A rectangular box boom carries a surgeon's viewer, with cables inside. This part covers the boom's middle stretch, just behind the viewer.
- Datum: x toward the surgeon, z up from the floor.
- The boom is 80 mm wide, from z = 1,290 to 1,340. Two separate ABS bosses stand on its top, at x = −90 and 10, end at z = 1,391 and carry the part. An M5 screw from inside the boom holds each, and a key reaches it through a 20 mm hole in the boom's underside.
- Behind, it continues a formed cover that ends at x = −137.75. That cover is 160 mm wide at z = 1,230, its sides lean in by 8°, and its top is at z = 1,393.5 with edges rounded by 25 mm.
- In front, the viewer's rear wall stands at x = 58.
- It must lift off upward, together with that cover, for access to the boom's screws. An ABS strip of 60 × 30 × 3 mm, bonded under both roofs across the seam, ties the two together.
- Fire-retardant, wiped clean; 40 a year.

The neighbour's section has to run on without a step, and the surest way is to form both from one shape. I thermoform 2.5 mm ABS of a flame-retardant grade (UL 94 V-0), since plain ABS burns on, on the tool of the cover behind, made long enough for both, and trim this piece out of the forming. At 40 a year that also saves a second tool.

Trimmed from x = −136.25 to 54, it becomes a channel 190 mm long, open below and at both ends. The seam behind is 1.5 mm, and about 4 mm of air remains to the viewer, so the two don't rub.

The 8° sides release it from the tool. At the boom's top edge they are still more than 20 mm away from it on each side. The 2.5 mm skin puts the underside of the roof at z = 1,391, right on the two bosses, which are bonded there and only screwed to the boom, from below. So no screw shows from above, and with those two screws out the cover lifts off with its bosses.

CAD program (build123d, mm):

```python
"""Fin nose. Fin and nose are trimmed from the same formed shape."""

import math
from types import SimpleNamespace as Sizes
from build123d import *

def both(half):
    return (-half, half)


BASE = Sizes(front=290, rear=-430, half=211, corner=80, skirt=(126, 173), deck=226)
CHASSIS_Z = (150, 170)
FORMED = 2.5
COVER_SEAM = 0.5
PILLAR = Sizes(x=-300, lower=(170, 204), upper=(216, 250), skirt=760, top=1120, travel=(-100, 100), pitch=110)
HEAD_TOP = 1230
VIEWER = Sizes(rear=60, tip=400, front=490, half=378, nook=385, nook_half=114, floor=1078, shoulder=1290, rim=1345, top=1385, eyes=(31, 1175), brow=(1205, 1285))
CUT = Mode.SUBTRACT


def slab(x, y, z, r=0, mode=Mode.ADD, at=Location()):
    """A block between the given limits, with corners of radius r about Z."""
    with BuildSketch(Plane(at * Pos(sum(x) / 2, sum(y) / 2, min(z))), mode=Mode.PRIVATE) as plan:
        RectangleRounded(abs(x[1] - x[0]), abs(y[1] - y[0]), r) if r else Rectangle(abs(x[1] - x[0]), abs(y[1] - y[0]))
    extrude(plan.sketch, abs(z[1] - z[0]), mode=mode)


def outline(corners, z=0):
    """A face through corners (x, y, radius), counter-clockwise."""
    face = Face(Wire.make_polygon([(x, y, z) for x, y, _ in corners]))
    for x, y, r in corners:
        if r:
            face = face.fillet_2d(r, [face.vertices().sort_by_distance((x, y, z))[0]])
    return face


def inset(corners, by, edges=None):
    """The corners of the outline that runs this much inside; edges moves each edge by a further amount, and leaves the radii."""
    pts, out = [Vector(x, y) for x, y, _ in corners], []
    moves = [by + more for more in edges or [0] * len(pts)]
    for a, b, c, (_, _, r), before, after in zip(pts[-1:] + pts, pts, pts[1:] + pts[:1], corners, moves[-1:] + moves, moves):
        u, v = (b - a).normalized(), (c - b).normalized()
        p = b + (v * before - u * after) / u.cross(v).Z
        out.append((p.X, p.Y, r and max(r - math.copysign(1, u.cross(v).Z) * by, 0.5)))
    return out


def oblong(x, half, r, r_rear=None):
    r_rear = r if r_rear is None else r_rear
    return [(x[0], -half, r_rear), (x[1], -half, r), (x[1], half, r), (x[0], half, r_rear)]


def hump(corners, z, edge, wall=0, below=0, draft=4):
    """A drafted block with a round top edge; with wall, the room inside such a shell, which runs on below its rim."""
    lean = math.tan(math.radians(draft))
    foot, top = z[0] - below, z[1] - wall
    block = Solid.make_loft([outline(inset(corners, wall + (h - z[0]) * lean), h).outer_wire() for h in (foot, top)], ruled=True)
    return block.fillet(edge - wall, block.faces().sort_by(Axis.Z)[-1].edges()) if edge else block


def shell(shape):
    """A thermoformed skin: shape(wall, below) gives its outside and its room."""
    add(shape(0, 0))
    add(shape(FORMED, 1), mode=CUT)


DECK_BOSS = BASE.deck - CHASSIS_Z[1] - 2 * FORMED
BOOM = Sizes(x=(PILLAR.x - 40, 330), wide=80, high=50, wall=6)
FIN_X, FIN_SEAM, FIN_TOP = (PILLAR.x - 100, VIEWER.rear - 6), -137, VIEWER.shoulder + BOOM.high + DECK_BOSS + FORMED


def fin_shape(wall, below):
    return hump(oblong((FIN_X[0], FIN_X[1] + 80), 80, 50), (HEAD_TOP, FIN_TOP), 25, wall, below, 8)


span = (FIN_SEAM + 0.75, FIN_X[1])

with BuildPart() as fin:
    shell(fin_shape)
    slab(span, both(100), (HEAD_TOP + COVER_SEAM, FIN_TOP + 1), mode=Mode.INTERSECT)

result = fin.part
```
